The upper shell of a toy quadcopter closes the fuselage and completes its four arm hinges. Datum: ground z = 0, +x to the tail, power button at x = y = 0; mm.

- Seam with the lower body: z about 42 back to x = 14, falling to 18.3 at x = 20.
- Arm eyes, Ø11 x 6.8: undersides at z 37 at (-22, ±23.5), z 13.7 at (45, ±23.5). Ø4 posts from below end 5 above these. The arms are 10.3 wide, with the eye 3.4 off their middle on the side that folds against the body. They swing 120° to 6° and 59° to 175° from +x, and the folded front pair stops on this shell; 10 N acts 74 out.
- 1.7 mm screws rise through those posts, and at (-49.5, ±11) from z 38.
- Button Ø9.2; flange Ø11.2, top at z 50.2, floating 0.4.
- Circuit board: hold down at z 38.8, (11, ±15.3). Foam pad 6 x 6, top z 44.35, at (6.5, 7).
- Lamp lens: z 40.2 to 43.05, ahead of x = -51.65; 0.15 play over and behind it.
- Battery: 28.6 wide, top z 34; latch hook 12 wide, 1.1 high, rear face x = 55.9.
- 100,000 a year.

Nearly everything in the body ends against this shell, so I make it one ABS injection moulding that drops on last. Walls are 1.1 mm, with 0.7° draft along z.

At each hinge a ribbed boss comes down to 0.1 mm above the arm's eye. A Ø4 pin runs on from it to the lower post, so the screw makes one clamped axle that is held at both ends against the 740 N mm from a knock. The pilots are blind, and no screw shows on top.

The arms' mouths are cut as the sectors that the arms sweep; their ends can serve as stops.

The button passes a Ø9.6 hole, and its flange stops under a seat at z 50.6, which leaves its 0.4 mm float. Two pegs reach the board, and a boss with a hollow face carries the foam pad.

At the tail, a scoop 17 mm wide gives the thumb room over the latch. Its 1.1 mm front wall is what the hook catches, with 0.3 mm of play.

CAD program (build123d, mm):

```python
"""Top cover."""

from functools import cache
from math import cos, hypot, radians, sin, tan
from build123d import *

SHELL = 1.1
DRAFT = 0.7
SMALL, LARGE = 1.4, 1.7  # thread-forming screws
PILOT = {SMALL: 1.1, LARGE: 1.35}
BOSS = {SMALL: 3.0, LARGE: 3.6}
NOSE = (-61.4, 0, 100)
PLAN = [(-59.2, 17.3, 4), (-51.5, 24, 4), (-34, 27.3, 150), (-12.3, 30.2, 4), (3.8, 19.4, 5), (36, 18.9, 400), (70, 14.9)]
WING_Y = 34
CANOPY = [  # x, height at the middle, crease (y, z), foot of the facet (y, z), height of the wing at WING_Y
    (-66, 43.6, (17.0, 43.0), (18.0, 42.6), 39.0),
    (-54, 46.9, (17.3, 45.8), (18.7, 45.3), 42.8),
    (-42, 49.2, (17.6, 47.8), (19.8, 47.1), 45.3),
    (-30, 50.7, (17.9, 49.1), (20.8, 48.3), 47.2),
    (-18, 51.5, (18.2, 49.8), (21.8, 48.9), 48.2),
    (-4, 51.9, (19.0, 50.0), (22.8, 49.2), 48.6),
    (12, 51.8, (21.0, 49.5), (24.5, 48.8), 48.2),
    (30, 51.2, (22.0, 48.8), (25.5, 48.1), 47.4),
    (48, 50.0, (22.0, 47.8), (25.5, 47.1), 46.4),
    (66, 48.2, (22.0, 46.2), (25.5, 45.5), 44.8)]
TAIL = [(56.4, 50), (61.6, 32), (57.6, 10.3)]
SEAM_Z = 42
LOW_SEAM_Z = 18.3
SOCKET = [(24.9, 14), (33.3, 27.2, 3), (51.4, 30.3, 2), (56.6, 14)]
SOCKET_ROOF = [(12, 30.8), (33, 23.4)]  # y, z
PANEL_NOSE = (-23, 0, 28)
PANEL = [(-17, 15.3, 5), (20, 15.8, 300), (51.6, 13.6, 1.8), (50.8, 9.5, 2), (47.4, 6.5, 2)]
PANEL_LINE, PANEL_DEPTH = 0.5, 0.2
BUTTON_D = 9.2
BUTTON_TOP = 51.8
BUTTON_FLANGE_Z = 50.2
BUTTON_FLOAT = 0.4
EDGE_BLEND = 0.7
SCOOP_HALF, SCOOP_X = 8.5, (54, 57.3)  # finger room under and over the pack's end
LENS_END, LENS_Z = -51.5, (40.2, 43.2)
FOLD_STOP_X = -2.2  # a rib behind the wall that stops the folded front arm
NOSE_SCREW = (-49.5, 11)
NOSE_JOINT = 38
ARMS = {
    "front": dict(hinge=(-22, 23.5), length=73, angle=120, fold=-114, drop=0, tongue=37, roof=48.6, fin=4, ridge=45.6, step=(-50.5, -56)),
    "rear": dict(hinge=(45, 23.5), length=74, angle=59, fold=116, drop=21.4, tongue=35.1, roof=26.7, fin=1.8, ridge=44, step=(-47, -51.5))}
ARM_HALF = 5.15
TONGUE_H = 6.8
EYE_OFFSET = 3.4
POST_D = 4
POST_SPLIT = 5
END_PLAY = 0.1
THRUST_D = 10.6
PACK_Z = (22, 34)
PACK_PLAY = 0.25
PACK_HEADROOM = 0.4
PCB = 0.8
BOARD_HALF = 16
BOARD_Z = 38
BOARD_REST = (11, 15.3)
BAROMETER = (6.5, 7)
BAROMETER_SIZE = (2.5, 2, 0.95)
PAD_SIDE = 6
PAD_T = 5
PAD_SEAT = BOARD_Z + PCB + BAROMETER_SIZE[2] + PAD_T - 0.4


def outline(corners):
    """A polygon, rounded where a corner has a radius."""
    face = Face(Wire.make_polygon([c[:2] for c in corners]))
    for x, y, radius in (c for c in corners if len(c) > 2):
        face = face.fillet_2d(radius, [min(face.vertices(), key=lambda v: hypot(v.X - x, v.Y - y))])
    return face if face.normal_at().Z > 0 else -face


def both_sides(half, *middle):
    """The corners of a symmetric outline from those of its +y half."""
    return [*middle, *[(x, -y, *r) for x, y, *r in half], *half[::-1]]


def pair(x, y):
    return [(x, y), (x, -y)]


def inset(face, amount):
    return Face(face.outer_wire().offset_2d(-amount, kind=Kind.INTERSECTION)) if amount else face


def tapered(face, low, high, true_at, angle=DRAFT):
    """A drafted prism along z that has the face's size at true_at; a positive angle narrows it upward."""
    prism = Solid.extrude(Pos(0, 0, low) * face, (0, 0, high - low))
    sides = [f for f in prism.faces() if abs(f.normal_at().Z) < 0.5]
    return prism.draft(sides, Plane.XY.offset(true_at), angle)


def across(corners, half=45):
    """A side outline (x, z), extruded to both sides."""
    return Solid.extrude(Plane.XZ.offset(-half) * outline(corners), (0, -2 * half, 0))


def peg(d, root, tip):
    """A drafted boss, pin or hole along z, d across at its tip."""
    plane = Plane((0, 0, root), z_dir=(0, 0, 1 if tip > root else -1))
    return Solid.make_cone(d / 2 + abs(tip - root) * tan(radians(DRAFT)), d / 2, abs(tip - root), plane)


def rod(d, low, high):
    return Solid.make_cylinder(d / 2, high - low, Plane.XY.offset(low))


def rib(x0, x1, y0, y1, root, tip):
    """A drafted rib or slot along z, with these sizes at its tip."""
    face = outline([(x0, y0), (x1, y0), (x1, y1), (x0, y1)])
    return tapered(face, min(root, tip), max(root, tip), tip, DRAFT if tip > root else -DRAFT)


def turned(corners):
    """A half section (r, z), revolved about z."""
    return Solid.revolve(Plane.XZ * outline(corners), 360, Axis.Z)


def polar(r, angle, centre=(0, 0)):
    return (centre[0] + r * cos(radians(angle)), centre[1] + r * sin(radians(angle)))


def lead_in(d, z, way, size=0.3):
    """The chamfer at the mouth of a hole that runs from z in the direction way."""
    return Solid.make_cone(d / 2 + size, d / 2 - 0.1, size + 0.1, Plane((0, 0, z), z_dir=(0, 0, way)))


def pin(d, root, tip, size=0.3):
    """A pin or journal with a chamfered tip."""
    way = 1 if tip > root else -1
    flare = abs(tip - root) * tan(radians(DRAFT)) * (abs(tip - root) > 3)
    return turned([(0, root), (d / 2 + flare, root), (d / 2, tip - way * size), (d / 2 - size, tip), (0, tip)])


def pilot(size, mouth, bottom):
    return [peg(PILOT[size], mouth, bottom), lead_in(PILOT[size], mouth, 1 if bottom > mouth else -1, 0.2)]


def mirrored(solids):
    """The solids of the right side and their twins on the left."""
    return [*solids, *[s.mirror(Plane.XZ) for s in solids]]


LENS_MID = sum(LENS_Z) / 2
SEAM = [(-75, LENS_MID), (LENS_END + 1, LENS_MID), (-36, 40.8), (-2, SEAM_Z), (14, SEAM_Z, 3), (19.7, LOW_SEAM_Z), (56.8, LOW_SEAM_Z), (57.6, PACK_Z[0] - PACK_PLAY), (75, PACK_Z[0] - PACK_PLAY)]
DOOR_TOP = PACK_Z[1] + PACK_HEADROOM


def tongue_z(arm):
    return arm["tongue"] - arm["drop"]


def tail_x(z):
    """Where the tail's outer face lies at this height."""
    (x0, z0), (x1, z1) = TAIL[:2] if z > TAIL[1][1] else TAIL[1:]
    return x0 + (x1 - x0) * (z - z0) / (z1 - z0)


@cache
def plan(depth=0):
    return inset(outline(both_sides(PLAN, NOSE)), depth)


def canopy_line(row):
    """Points (y, z) from wing to wing, over the facets and the crown."""
    _, middle, (y1, z1), (y2, z2), wing = row
    crown = [(k * y1, middle - (middle - z1) * k * k) for k in (0.5, 0.85, 0.96)]
    facet = [(y1 + k * (y2 - y1), z1 + k * (z2 - z1)) for k in (0.25, 0.75)]
    slope = [(y2 + k * (WING_Y - y2), z2 + k * (wing - z2)) for k in (0.06, 0.25, 0.55, 1)]
    side = crown + facet + slope
    return [*[(-y, z) for y, z in side[::-1]], (0, middle), *side]


@cache
def canopy(depth=0):
    """All that lies under the crown, its facets and the two wings, which blend into each other."""
    sections, spacing = [], [y for y, _ in canopy_line(CANOPY[3])]
    for row in CANOPY:
        with BuildSketch(Plane.YZ.offset(row[0])) as section:
            with BuildLine():
                top = [Vector(y, z - depth) for y, z in canopy_line(row)]
                add(Edge.make_spline(top, parameters=spacing))
                Polyline(top[-1], (WING_Y, 5), (-WING_Y, 5), top[0])
            make_face()
        sections.append(section.sketch.face().outer_wire())
    return Solid.make_loft(sections)


def corner_edges(part, x0, x1):
    """The upright edges of the flanks between x0 and x1."""
    return [e for e in part.edges() if x0 < e.center().X < x1 and abs(e.center().Y) > 10 and e.bounding_box().size.Z > 5]


def scoop(way, depth, low, high):
    """The finger room under (way = -1) or over (1) the pack's end, grown by depth."""
    face = outline(both_sides([(SCOOP_X[way > 0] - depth, SCOOP_HALF + depth, 1.2 + depth), (70, SCOOP_HALF + depth)]))
    return tapered(face, low, high, DOOR_TOP if way > 0 else PACK_Z[0], -way * DRAFT)


@cache
def cover_skin(depth=0):
    """The top cover's outer body, or the room that lies depth inside it."""
    top, knee = (tail_x(56) - 1.04 * depth, 56), (tail_x(DOOR_TOP) - 1.04 * depth, DOOR_TOP)
    tail = [top, knee, (68, DOOR_TOP), (68, 9)] if depth else [top, *TAIL[1:]]
    with BuildPart() as sockets:
        add(tapered(inset(outline(both_sides(SOCKET)), depth), 14, 33, LOW_SEAM_Z))
        roof = [(y, z - 1.06 * depth) for y, z in SOCKET_ROOF] + [(SOCKET_ROOF[1][0], 9)]
        extrude(Plane.YZ * outline(roof + [(-y, z) for y, z in roof[::-1]]), 70, both=True, mode=Mode.INTERSECT)
        if not depth:
            chamfer([e for e in sockets.edges() if e.bounding_box().min.Z > 20 and abs(e.center().Y) > 17], 0.6)
    with BuildPart() as skin:
        add(tapered(plan(depth), 14, 56, 36))
        add(canopy(1.05 * depth), mode=Mode.INTERSECT)
        add(across([(-70, 9), (-70, 56), *tail]), mode=Mode.INTERSECT)
        if not depth:
            fillet([*skin.faces().sort_by(Axis.Z)[-1].edges(), *corner_edges(skin, TAIL[0][0], TAIL[1][0])], EDGE_BLEND)
        add(sockets.part)
        add(scoop(1, depth, DOOR_TOP - (not depth), 58), mode=Mode.SUBTRACT)
    return skin.part


def mouth(arm, low, high, angle):
    """The sector that an arm's tongue sweeps; its two ends are the stops for open and folded."""
    way = 1 if arm["fold"] > 0 else -1
    opened, folded = arm["angle"], arm["angle"] + arm["fold"]
    outer = polar(ARM_HALF + EYE_OFFSET + 0.05, opened - 90 * way, arm["hinge"])
    inner = polar(ARM_HALF - EYE_OFFSET + 0.05, folded + 90 * way, arm["hinge"])
    reach = 24 if way < 0 else 17
    corners = [polar(-1, opened, outer), polar(16, opened, outer), polar(24, (opened + folded) / 2, arm["hinge"]), polar(reach, folded, inner), inner]
    return tapered(outline(corners), low, high, tongue_z(arm) + TONGUE_H / 2, angle)


def cover_mouths():
    return mirrored([mouth(arm, tongue_z(arm) - 4, tongue_z(arm) + TONGUE_H + 0.3, DRAFT) for arm in ARMS.values()])


def lens_window(play=0):
    low, high = LENS_Z[0], LENS_Z[1] - play
    return across([(-70, low), (LENS_END - play, low, 1.3), (LENS_END - play, high, 1.3), (-70, high)])


def thrust_boss(d, root, face):
    """A hinge boss with cross ribs, on which the arm's eye bears."""
    reach = THRUST_D / 2
    return [peg(d, root, face), rib(-reach, reach, -SHELL / 2, SHELL / 2, root, face), rib(-SHELL / 2, SHELL / 2, -reach, reach, root, face)]


def at_both(place, *solids):
    """The solids at a place (x, y) on the right side, and on the left."""
    return [Pos(x, y) * s for x, y in pair(*place) for s in solids]


@cache
def make_top_cover():
    bosses = [peg(BUTTON_D + 4.4, 53, BUTTON_TOP - 4), *at_both(NOSE_SCREW, peg(BOSS[LARGE], 52, NOSE_JOINT)), *at_both(BOARD_REST, peg(2, 52, BOARD_Z + PCB)),
              Pos(*BAROMETER) * peg(PAD_SIDE, 53, PAD_SEAT),
              *mirrored([rib(47, 58, 7.5, 7.5 + SHELL, 52, DOOR_TOP), rib(23, 23 + SHELL, BOARD_HALF + 0.3, 20, 52, PACK_Z[0] + 2),  # guides of pack and board
                         rib(FOLD_STOP_X, FOLD_STOP_X + SHELL, BOARD_HALF + 1, 24, 52, SEAM_Z + 0.2)])]
    holes = [peg(BUTTON_D + 2.4, 46, BUTTON_FLANGE_Z + BUTTON_FLOAT), rod(BUTTON_D + 0.4, 48, 54), *at_both(NOSE_SCREW, *pilot(LARGE, NOSE_JOINT, 45.8)),
             lead_in(BUTTON_D + 2.4, BUTTON_TOP - 4, 1, 0.6), lead_in(BUTTON_D + 0.4, BUTTON_FLANGE_Z + BUTTON_FLOAT, 1), Pos(*BAROMETER) * peg(PAD_SIDE - 2 * SHELL, PAD_SEAT - 1, BUTTON_FLANGE_Z)]
    for arm in ARMS.values():  # upper halves of the hinge posts
        joint, face = tongue_z(arm) + POST_SPLIT, tongue_z(arm) + TONGUE_H + END_PLAY
        bosses += at_both(arm["hinge"], *thrust_boss(POST_D + 0.5, face + 9, face), pin(POST_D, face + 0.4, joint))
        holes += at_both(arm["hinge"], *pilot(LARGE, joint, arm["roof"] - 1.4))
    with BuildPart() as fittings:
        add(bosses)
        add(cover_skin(SHELL / 2), mode=Mode.INTERSECT)
    with BuildPart() as groove:
        line = outline(both_sides(PANEL, PANEL_NOSE))
        extrude(Pos(0, 0, 45) * (line - inset(line, PANEL_LINE)), 10, dir=(0, 0, 1))
        add(canopy(PANEL_DEPTH), mode=Mode.SUBTRACT)
    with BuildPart() as cover:
        add(cover_skin())
        add(cover_skin(SHELL), mode=Mode.SUBTRACT)
        add([across([*SEAM, (75, 0), (-75, 0)]), *cover_mouths(), lens_window(), groove.part], mode=Mode.SUBTRACT)
        add(fittings.part)
        add(holes, mode=Mode.SUBTRACT)
    return cover.part


result = make_top_cover()
```
